A row of soft bellows lies along each finger of a rehabilitation glove. Between two bellows there is a plain neck, which rests in a seat on the cloth. We need the piece that holds the neck down in that seat.

- Yearly need: 560,000.
- Neck: soft plastic, 11.8 mm across, axis 9.5 mm above the cloth.
- Crests 17 mm across stand on both sides, 3.1 mm from the neck's middle.
- Seat: ledges 11.8 mm across, from 4 to 6 mm above the cloth; below them it is 10.4 mm across. Its feet are 1.5 mm thick and spread out to both sides.
- Load: when the finger is fully bent at 130 kPa, the row lifts the neck with 15 N.
- It goes on from above after the glove is sewn, without tools, and must come off again for a repair.
- Patients touch it; no sharp top edges.

At more than half a million a year the mould should be simple, so the collar is a short hoop of constant section. It is moulded in ABS along the hoop's axis, parted at mid-length, with no slide. The ramps inside the leg tips keep one slope over the whole length, so they open by 0.03 mm toward each end, with the other faces. If they grew steeper toward the ends, their lower half would close in by up to 0.04 mm there, and drag on the mould.

It is 6 mm long, to fit between the crests, and 14 mm wide. Its top is 17.5 mm above the cloth, with shoulders of 4 mm radius. The shoulders stand 0.5 mm proud of the crests, where patients would touch the sharp edges of square end faces. So the outer edges of both end faces have a radius of 0.5 mm, over the top and down both sides. The arch is 11.6 mm across inside, so it pinches the 11.8 mm neck lightly and stops it from rattling.

Two legs end 0.1 mm above the seat's feet. Their hooks catch 0.6 mm under the ledges: 15 N on 2 × 0.6 × 6 mm² is 2 MPa. A ramp below each hook spreads the legs on the way down. Taken as a 1.1 mm thick beam, 5.5 mm long, a leg strains by 1.5 × 1.1 × 0.6 / 5.5² = 3.3 %. ABS yields at about 2 to 3 %, so whether the legs stand the few times that a collar is fitted or removed is to be tested. The catch faces are flat, so the legs must be spread to take it off; how easily that goes is to be tested.

The part in build123d (millimetres):

```python
"""Collar."""

import math
from build123d import *

LEAD_IN = 0.3
BLOCK_W = 14
BLOCK_H = 17.5
LEG_T = 1.2
LEG_TIP = 1
BLOCK_DRAFT = 0.6
SHOULDER_R = 4
END_R = 0.5  # on the outer edges of both end faces, which patients touch
COLLAR_L = 6
NOSE_DROP = 10
NOSE_TAPER = 4
FOOT_T = 1.5
CATCH_Z, SNAP, SNAP_RAMP, SNAP_PLAY = 4, 0.6, 30, 0.1  # the hooks of a block's legs, under the ledges of its seat
AXIS_Z = 9.5
SEAT_W, LEG_Z = BLOCK_W - 2 * (LEG_TIP + SNAP_PLAY), FOOT_T + SNAP_PLAY
NECK_END = COLLAR_L / 2


def drawn_in(x):
    """The draft at x from the parting."""
    return abs(x) * math.tan(math.radians(BLOCK_DRAFT))


def block_section(x, shoulder, nose=0):
    """A block with round shoulders; nose, 0 to 1, draws it in."""
    inset = drawn_in(x)
    with BuildSketch(Plane.YZ.offset(x)) as section:
        with Locations((0, LEG_Z + inset)):
            Rectangle(BLOCK_W - 2 * inset - nose * NOSE_TAPER, BLOCK_H - LEG_Z - 2 * inset - nose * NOSE_DROP, align=(Align.CENTER, Align.MIN))
        fillet(section.vertices().group_by(Axis.Y)[-1], shoulder)
    return section.sketch.face()


def hoop_room(x, inset):
    """What makes a hoop of a block: it leaves two legs with hooks, and an arch that pinches the neck. Its floor lies level below the legs, so that their ramps keep one slope and open toward the ends."""
    side, hook, floor = BLOCK_W / 2 - LEG_T + inset, SEAT_W / 2 - SNAP + inset, FOOT_T
    ramp = LEG_Z + (SNAP + SNAP_PLAY + LEAD_IN) / math.tan(math.radians(SNAP_RAMP))
    with BuildSketch(Plane.YZ.offset(x)) as section:
        with BuildLine():
            leg = [(side + LEAD_IN, floor), (hook, ramp), (hook, CATCH_Z - inset), (side + LEG_T - LEG_TIP, CATCH_Z - inset), (side, AXIS_Z)]
            Polyline(*[(-y, z) for y, z in leg[::-1]], *leg)
            CenterArc((0, AXIS_Z), side, 0, 180)
        make_face()
    return section.sketch.face()


def block(end, shoulder, *rooms):
    """From the near end of its neck to x = end."""
    sections = [block_section(x, shoulder) for x in (-NECK_END, 0, end)]
    with BuildPart() as part:
        loft(sections, ruled=True)
        rims = part.edges().group_by(Axis.X)
        fillet([edge for rim in (rims[0], rims[-1]) for edge in rim.sort_by(Axis.Z)[1:]], END_R)  # all but the undersides
        for room in rooms:
            add(room, mode=Mode.SUBTRACT)
    return part.part


result = block(NECK_END, SHOULDER_R, Solid.make_loft([hoop_room(x, drawn_in(x)).outer_wire() for x in (-NECK_END, 0, NECK_END)], ruled=True))
```
